An overhead hoist lifts a wafer pod by this plate.
- Datum, in mm: plate centre, y towards the door, z 0 at the gripped underside.
- Hoist (SEMI E47.1): 142 square, gripped under its edges. 90° notches, 6 deep: door side at x -50, 0, 30; rear at x 0, 50; side x -71 at y 0, 30; side x 71 at y 0. A 90° centring cone, 48 across its mouth, opens upward in the middle.
- Pod roof: four posts with M4 inserts at x ±45, y ±45, tops at z -13. At x -45, y 45 this includes a grounding strip's eye, which drains the plate's charge.
- Four hollow posts 45 from the centre, tops at z -2: bore 6.5 towards the door, 5 at rear and sides. They take sway. Only one way round may fit.
- Roof ribs reach z -14.5.
- Load: 160 N upward, twice the full pod.
- Washed, dried at 60 °C. 30,000 a year.

Injection-moulded PC ESD lets the plate itself carry charge to the strip's eye. Screw wells and cone open upward, bosses and dowels point down, so the mould needs no slides. Both dowels start at z 0. If the larger started at z -1, on the underside of the sunken middle, it would stand 0.75 mm past the edge there and leave a gap up to 1 mm high above its root, which such a mould can't form.

The plate is 4 mm thick inside a rim 7 high, and 3.5 in its sunken middle. If two opposite edges share the 160 N, each takes 80 N at most 26 mm outside the posts. On a section 130 wide and 3.5 thick that is 80 x 26 / (130 x 3.5² / 6) = 8 MPa, before the rim helps.

Four bosses reach down 13 mm to the posts. Their wells leave 3 mm under the screw heads and walls of about 2.4.

Two dowels, 6.35 and 4.6 across, enter the front and rear hollow posts and take the sway. The larger can't enter a 5 mm bore, so the flange fits one way only. The cone has a wall of about 3.2 and ends at z -10, 4.5 above the ribs. The top also has a raised pad and two triangles.

CAD program (build123d, mm):

```python
"""Hoist flange."""

import math
from functools import cache
from build123d import *

CUT = Mode.SUBTRACT
DRAFT = 1
DATUM = -1  # the load port's datum plane; like POST_TOP and FLANGE_Z it is a height in the pod, where the gripped underside is at 329
CLEAR_D = 4.5
HEAD_ROOM = 10
POST = 45
POST_TOP = 316
HOLLOW_POSTS = {(0, POST): 6.5, (0, -POST): 5, (POST, 0): 5, (-POST, 0): 5}  # their bores: the wide one keys the flange
FLANGE_W, FLANGE_Z, FLANGE_T, FLANGE_RIM, FLANGE_CORNER, NOTCH = 142, DATUM + 330, 4, 7, 8, 6
FLANGE_SEAT = POST_TOP + 3
NOTCHES = {0: (-50, 0, 30), 90: (0, 30), 180: (-50, 0), 270: (0,)}  # each side's turn from the door side: places along it


def outline(points, plane=Plane.XY):
    """A sketch through the points; a third number rounds that corner."""
    clockwise = sum(a[0] * b[1] - a[1] * b[0] for a, b in zip(points, points[1:] + points[:1])) < 0
    with BuildSketch(plane) as sketch:
        Polygon(*[p[:2] for p in (points[::-1] if clockwise else points)], align=None)
        for p in points:
            if len(p) == 3:
                fillet(sketch.vertices().sort_by_distance((*p[:2], 0))[0], p[2])
    return sketch.sketch


def both_sides(half):
    """Closes the +X half of an outline by its mirror image."""
    return half + [(-p[0], *p[1:]) for p in reversed(half)]


def turned(profile):
    """A solid of revolution about Z from (radius, z) points."""
    with BuildPart() as part:
        revolve(outline(profile, Plane.XZ), Axis.Z)
    return part.part


def peg(d, root, end, draft=DRAFT):
    """A round boss or cored hole, d across at its root."""
    return turned([(0, root), (d / 2, root), (d / 2 - abs(end - root) * math.tan(math.radians(draft)), end), (0, end)])


def drafted(plan, root, end, draft=DRAFT, blend=0):
    """A sketch drawn up or down from z = root, narrowing toward z = end, where blend rounds its edge."""
    with BuildPart() as part:
        extrude(plan, abs(end - root), taper=draft)
        if blend:
            fillet(part.edges().group_by(Axis.Z)[-1], blend)
    return Pos(Z=root) * (part.part if end > root else part.part.mirror(Plane.XY))


def pad(x, y, w, h, root, end, draft=DRAFT):
    """A drafted block or pocket about (x, y), w by h at its root."""
    return Pos(x, y) * drafted(outline(both_sides([(w / 2, -h / 2), (w / 2, h / 2)])), root, end, draft)


def flange_plan(inset):
    """The notched square, so far inside its edge."""
    half, slant, edge = FLANGE_W / 2 - inset, inset * math.tan(math.radians(22.5)), []
    notch, corner = NOTCH + slant, FLANGE_W / 2 - FLANGE_CORNER - slant
    for turn, places in NOTCHES.items():
        side = [(corner, half)]
        for x in reversed(places):
            side += [(x + notch, half), (x, half - notch), (x - notch, half)]
        edge += [tuple(Vector(p).rotate(Axis.Z, turn))[:2] for p in side + [(-corner, half)]]
    return outline(edge)


@cache
def make_hoist_flange():
    """Its underside, where the hoist's fingers bear, is z = 0."""
    foot = POST_TOP - FLANGE_Z
    with BuildPart() as part:
        extrude(flange_plan(0), FLANGE_RIM, taper=DRAFT)
        chamfer(part.edges().group_by(Axis.Z)[-1], 0.8)
        add(drafted(flange_plan(3.2), FLANGE_RIM, FLANGE_T, 20), mode=CUT)
        # Sunken middle, sensing pad and two raised triangles
        add(pad(0, 0, 2 * POST + 6, 2 * POST + 6, 0, -1, 30))
        add(pad(0, 0, 2 * POST, 2 * POST, FLANGE_T, FLANGE_T - 1.5, 20), mode=CUT)
        add(pad(0, 59, 17, 10, FLANGE_T, FLANGE_RIM - 0.5, 20))
        add(pad(0, 59, 10, 4, 0, 2.5, 10), mode=CUT)
        for s in (1, -1):
            extrude(outline([(s * 67, -20), (s * 53, -36), (s * 67, -47)], Plane.XY.offset(FLANGE_T)), 2, taper=20)
            extrude(outline([(s * 64, -28), (s * 58, -36), (s * 64, -41)]), 2, taper=10, mode=CUT)
        # Centring cone
        Hole(26)
        add(turned([(0, -10), (10.5, -10), (23.5, 3), (24.5, 3), (24.7, -1), (28, -1), (28, 2.5), (27.5, FLANGE_RIM + 1, 1.5), (24, FLANGE_RIM + 1), (9.5, -6.5), (0, -6.5)]))
        with GridLocations(2 * POST, 2 * POST, 2, 2):
            add(peg(15, 0, foot))
            add([peg(HEAD_ROOM + 0.3, FLANGE_T, FLANGE_SEAT - FLANGE_Z), peg(CLEAR_D, foot, 0, 0)], mode=CUT)
        # Two unlike dowels centre it, take the pod's sway and let it on one way only
        for place, play in (((0, POST), 0.15), ((0, -POST), 0.4)):
            with Locations(place):
                add(peg(HOLLOW_POSTS[place] - play, 0, -10))  # from z = 0, as the larger overhangs the sunken middle
                add(peg(2.2, -10, -1), mode=CUT)
    return part.part


result = make_hoist_flange()
```
